We need the top and side skin for the base of a benchtop robot, 300 a year. Glue and solvent drip on it. Datum, in mm: centreline x 0, machine front y 0, bench z 0.

- Frame top: z 142.5, sides at x ±250. Supports lie beneath from x ±64.5 outward.
- Front panel: seam at y 88, top z 144, ends x ±270.
- Two table legs, 8 wide at x ±20, sweep y 145 to 525, and 11 further in a crash. A strip 114 wide covers them, held by M4 at (±39, 98/623).
- Columns, x ±250 to ±280, y 525 to 635, already stand when the skin arrives from the front.
- Floor tray: M4 at y 130/305/480, z 33.5, both sides. Rear panel: M4 at (±71, 623); it also has the nuts for the strip's rear screws.
- Service openings, at least 350 x 75, around y 315, z 85; their lids' M4 screws are 394 x 60 apart.
- Air fitting M12 at (-200, 552); M5 accessories at (-158/-130, 256/326), (-185, 524).
- One earth stud.

One sheet with two bends gives a top without seams where glue lands. I use 1.5 mm DC01, laser-cut, folded and powder coated. Press tools would not pay at 300 a year. The coat is masked round the earth stud's hole, on the inside of the left skirt, so that the lug lies on bare steel.

The skin is 540 mm wide, flush with the front panel, and its skirts reach down to z 20. The leg slots are 10 mm wide, so each leg has 1 mm per side. A slim finger still gets into 10 mm, and the strip alone does not keep it out, as its edges hang 19 mm above the skin. The table must run only with the strip on and behind a guard that stops it when opened. The model has no such guard yet. The slots run from y 120 to 550. That leaves 25 mm at each end of the travel and 14 mm in a crash. They lie 32 mm inside the strip's edges.

The notches for the columns clear them by 1 mm and are open to the rear, since the deck has to pass columns that already stand. They cut through the skirts too, because the columns stick out beyond the skin.

Each service opening is 374 x 84 mm with 6 mm corners. Its lid screws and the strip's front screws go into press-in nuts, as no hand reaches behind them.

The five M5 accessory holes go right through the top, and if left open they would let glue and solvent drip onto the electronics in the base. So the skin is supplied with all five closed, each by an M5 x 12 button-head screw with a PTFE washer under its head, as solvent swells rubber, and a lock nut beneath. The nuts can be reached through the left service opening. An accessory is bolted down with the same washers both under its foot and under the heads of its screws, as liquid also runs down along a screw, and when it comes off, the M5 x 12 screws go back in.

The part in FreeCAD (millimetres):

```python
"""Deck."""

import FreeCAD as App
import Part
from FreeCAD import Vector

CLEAR = {3: 3.4, 4: 4.5, 5: 5.5, 6: 6.6, 8: 9}  # ISO 273 medium
CLINCH_HOLE = 5.4
SHEET, BEND_R = 1.5, 1.5
SHEET_PLAY = 1
BASE_W, BASE_D, FOOT_H, DECK_Z = 540, 635, 20, 144
DECK_Y = 88  # seam between deck and front panel
FRAME_X = 250
SKIRT_SCREW_Y = (130, 305, 480)
SKIRT_SCREW_Z = 33.5
HATCH_AT = (315, 85)
HATCH_WAY = (374, 84)
HATCH_PITCH = (394, 60)
DECK_SCREW_X, DECK_SCREW_Y = 71, 623
DECK_SLOT = (10, 120, 550)  # width, from y, to y; two of them under the cover strip
DECK_HOLES = [(x, y) for x in (-158, -130) for y in (256, 326)] + [(-185, 524)]  # for a needle sensor and a purge cup; until then closed by M5 screws with PTFE washers
AIR_IN = (-200, 552)
COLUMN_T = 30
COLUMN_D = 110
LEG_Y = 20
COVER_BLOCK_L = 20
COVER_SCREW_X = 39
COVER_BLOCK_Y = (DECK_Y + COVER_BLOCK_L / 2, DECK_SCREW_Y)
OUTLET_HOLE = 12.2
DECK_EARTH = (99, 100)
UP, RIGHT, LEFT, BACK = Vector(0, 0, 1), Vector(1, 0, 0), Vector(-1, 0, 0), Vector(0, 1, 0)


def grid(dx, dy, x=0, y=0):
    return [(x + i * dx / 2, y + j * dy / 2) for i in (-1, 1) for j in (-1, 1)]


def pos(x, y, z=0):
    return App.Placement(Vector(x, y, z), App.Rotation())


def on(out, level, spots):
    """Seats on the face that looks along out and lies at that level; spots give the other two coordinates, in the order x, y, z."""
    k = [abs(c) for c in out].index(1)
    return [App.Placement(Vector(*p[:k], level, *p[k:]), App.Rotation(UP, out)) for p in spots]


def frame(origin, x, z):
    return App.Placement(Vector(*origin), App.Rotation(x, z.cross(x), z, "ZXY"))


def drilled(shape, seats, d, depth):
    drill = Part.makeCylinder(d / 2, depth, Vector(0, 0, -depth))
    return shape.cut([drill.transformed(seat.toMatrix()) for seat in seats])


def window(shape, seats, width, height, radius, depth):
    block = Part.makeBox(width, height, depth, Vector(-width / 2, -height / 2, -depth))
    corners = [e for e in block.Edges if e.BoundBox.ZLength > depth / 2]
    block = block.makeFillet(radius, corners)
    return shape.cut([block.transformed(seat.toMatrix()) for seat in seats])


def bent_block(width, top, radius, start, end):
    """Block from the foot height up to top, with its two long upper edges rounded."""
    block = Part.makeBox(width, end - start, top - FOOT_H, Vector(-width / 2, start, FOOT_H))
    edges = [e for e in block.Edges
             if abs(e.CenterOfMass.z - top) < 0.01 and abs(abs(e.CenterOfMass.x) - width / 2) < 0.01]
    return block.makeFillet(radius, edges)


def folded(start, end, t=SHEET, r=BEND_R):
    """Sheet folded down at both sides, bent with inner radius r, from start to end along y."""
    outer = bent_block(BASE_W, DECK_Z, r + t, start, end)
    inner = bent_block(BASE_W - 2 * t, DECK_Z - t, r, start, end)
    return outer.cut(inner)


HATCHES = [frame((side * BASE_W / 2, *HATCH_AT), BACK, Vector(side, 0, 0)) for side in (-1, 1)]
HATCH_SCREWS = [at * pos(*p) for at in HATCHES for p in grid(*HATCH_PITCH)]
SKIRT_SCREWS = [(y, SKIRT_SCREW_Z) for y in SKIRT_SCREW_Y]
DECK_SCREWS = [(-DECK_SCREW_X, DECK_SCREW_Y), (DECK_SCREW_X, DECK_SCREW_Y)]
COVER_SCREWS = [(x, y) for y in COVER_BLOCK_Y for x in (-COVER_SCREW_X, COVER_SCREW_X)]


def column_notches(shape, x):
    seats = [pos(side * (x + COLUMN_T), BASE_D, DECK_Z) for side in (-1, 1)]
    return window(shape, seats, 2 * COLUMN_T, 2 * (COLUMN_D + SHEET_PLAY), SHEET, DECK_Z)


half = BASE_W / 2
width, y0, y1 = DECK_SLOT
deck = folded(DECK_Y + 0.3, BASE_D)
deck = column_notches(deck, FRAME_X - SHEET_PLAY)
deck = window(deck, [pos(side * LEG_Y, (y0 + y1) / 2, DECK_Z) for side in (-1, 1)], width, y1 - y0, 3, SHEET)
deck = window(deck, HATCHES, *HATCH_WAY, 6, SHEET)
deck = drilled(deck, HATCH_SCREWS, CLINCH_HOLE, SHEET)
for out in (LEFT, RIGHT):
    deck = drilled(deck, on(out, out.x * half, SKIRT_SCREWS), CLEAR[4], SHEET)
deck = drilled(deck, on(UP, DECK_Z, [*DECK_SCREWS, *COVER_SCREWS[2:]]), CLEAR[4], SHEET)
deck = drilled(deck, on(UP, DECK_Z, COVER_SCREWS[:2]), CLINCH_HOLE, SHEET)
deck = drilled(deck, on(UP, DECK_Z, DECK_HOLES), CLEAR[5], SHEET)
deck = drilled(deck, on(UP, DECK_Z, [AIR_IN]), OUTLET_HOLE, SHEET)
deck = drilled(deck, on(RIGHT, SHEET - half, [DECK_EARTH]), CLEAR[4], SHEET)

result = deck
Part.show(result)
```
